This part joins two folding propeller blades to a drone's motor, which turns at up to 4,300 rpm with 4.7 N m. The datum is the shaft's axis on the motor's top face: a 10 mm shaft stands 3 mm proud there, with M3 threads at (±10, ±12). Each blade swings on an M5 bolt, 40 mm from the axis along X, and has an eye 24 mm across and 9 thick. With its washers and spring it fills a height of 12 mm round a 12 mm bush. A 3 mm top plate closes both stacks, held by the blade bolts and by an M4 screw in the middle. Each blade pulls outward with 1.9 kN and lifts with 60 N. 6,000 are made a year, and they work in spray.

Balance and running true matter most at 4,300 rpm, so the hub is milled from 6061-T6 bar in two set-ups, then painted with its bore, threads and clamped faces masked. A 10 mm bore, 4 mm deep, centres it on the shaft; the screws only clamp.

It rises in three steps. The lowest, 5 mm high, spreads to 34 mm in the middle and takes the four M3 heads beside the bar. The bar is 14 mm wide, with 20 mm round ends under the blades' washers. It is 10.5 mm high, which gives the M5 bolts 10 mm of thread.

The blade sits between hub and top plate, a little nearer to the hub, which so takes 6.5/12 of the pull, about 1 kN. Across the bolt hole that is 1,030 N / (15 x 10.5 mm) = 7 MPa.

Bending adds more. The lift acts some 220 mm beyond the bolt and tips the blade with up to 60 N x 220 mm = 13 N m. Over the stack's 12 mm that adds 1.1 kN to the hub's share, which makes 2,130 N. It pulls at the bar's top face, 5.25 mm above the bar's middle: 2,130 N / (15 x 10.5 mm) + 2,130 N x 5.25 mm / (15 x 10.5² / 6 mm³) = 13.5 + 40.6 = 54 MPa, a fifth of the 275 MPa at which 6061-T6 yields.

A pedestal, 48 x 10 mm, stands 12 mm above the bar, level with the bushes, so the plate lies flat on all three. It ends 4 mm short of the blades' eyes.

CAD program (build123d, mm):

```python
"""Hub."""

from build123d import *

LEAD_IN = 0.7
CLEAR = {3: 3.4, 4: 4.5, 5: 5.5, 6: 6.6}
SHAFT_D = 10
BLADE_PIVOT, HUB_END, HUB_WAIST, HUB_H, HUB_FLANGE, PEDESTAL = 40, 10, 7, 10.5, 5, (48, 10)
HUB_SCREWS = [(sx * 10, sy * 12) for sx in (1, -1) for sy in (1, -1)]
ROOT_T = 9
WASHER_T = 1
HUB_PILOT = 4
WAVE_T = 1
PEDESTAL_TOP = HUB_H + ROOT_T + 2 * WASHER_T + WAVE_T


def cut(*shapes):
    add(list(shapes), mode=Mode.SUBTRACT)


def turned(points, angle=360):
    """A profile of (radius, z), revolved about Z."""
    return Solid.revolve(Face(Wire.make_polygon([(r, 0, z) for r, z in points])), angle, Axis.Z)


def lead_in(d):
    """The chamfer of a bore that runs along Z from 0."""
    return turned([(0, -1), (d / 2 + LEAD_IN, -1), (d / 2 + LEAD_IN, 0), (d / 2 - LEAD_IN, 2 * LEAD_IN), (0, 2 * LEAD_IN)])


def rod(a, b, d):
    way = Vector(b) - Vector(a)
    return Solid.make_cylinder(d / 2, way.length, Plane(a, z_dir=way))


def pin(x, y, d, z0, z1):
    return rod((x, y, z0), (x, y, z1), d)


def both(half):
    """A polygon from its right half, given from front to back."""
    return [*half, *[(-x, y) for x, y in reversed(half)]]


def hub_plans():
    """The outlines of the hub's flange, bar and pedestal."""
    with BuildSketch() as bar:
        Rectangle(2 * BLADE_PIVOT, 2 * HUB_WAIST)
        with Locations((BLADE_PIVOT, 0), (-BLADE_PIVOT, 0)):
            Circle(HUB_END)
        fillet(bar.vertices().filter_by_position(Axis.X, -BLADE_PIVOT, BLADE_PIVOT), 5)
    with BuildSketch() as flange:
        Polygon(*both([(13, -17), (28, -HUB_WAIST), (BLADE_PIVOT, -HUB_WAIST), (BLADE_PIVOT, HUB_WAIST), (28, HUB_WAIST), (13, 17)]), align=None)
        fillet(flange.vertices().filter_by_position(Axis.X, -30, 30), 5)
        add(bar.sketch)
    with BuildSketch() as pedestal:
        SlotOverall(*PEDESTAL)
    return flange.sketch, bar.sketch, pedestal.sketch


with BuildPart() as hub:
    for plan, top in zip(hub_plans(), (HUB_FLANGE, HUB_H, PEDESTAL_TOP)):
        extrude(plan, top, dir=(0, 0, 1))
    cut(*[pin(x, y, CLEAR[3], 0, HUB_FLANGE) for x, y in HUB_SCREWS], *[pin(x, 0, 5, 0, HUB_H) for x in (BLADE_PIVOT, -BLADE_PIVOT)])
    cut(pin(0, 0, 4, 0, PEDESTAL_TOP), pin(0, 0, SHAFT_D, 0, HUB_PILOT), lead_in(SHAFT_D))  # the motor's shaft centres it

result = hub.part
```
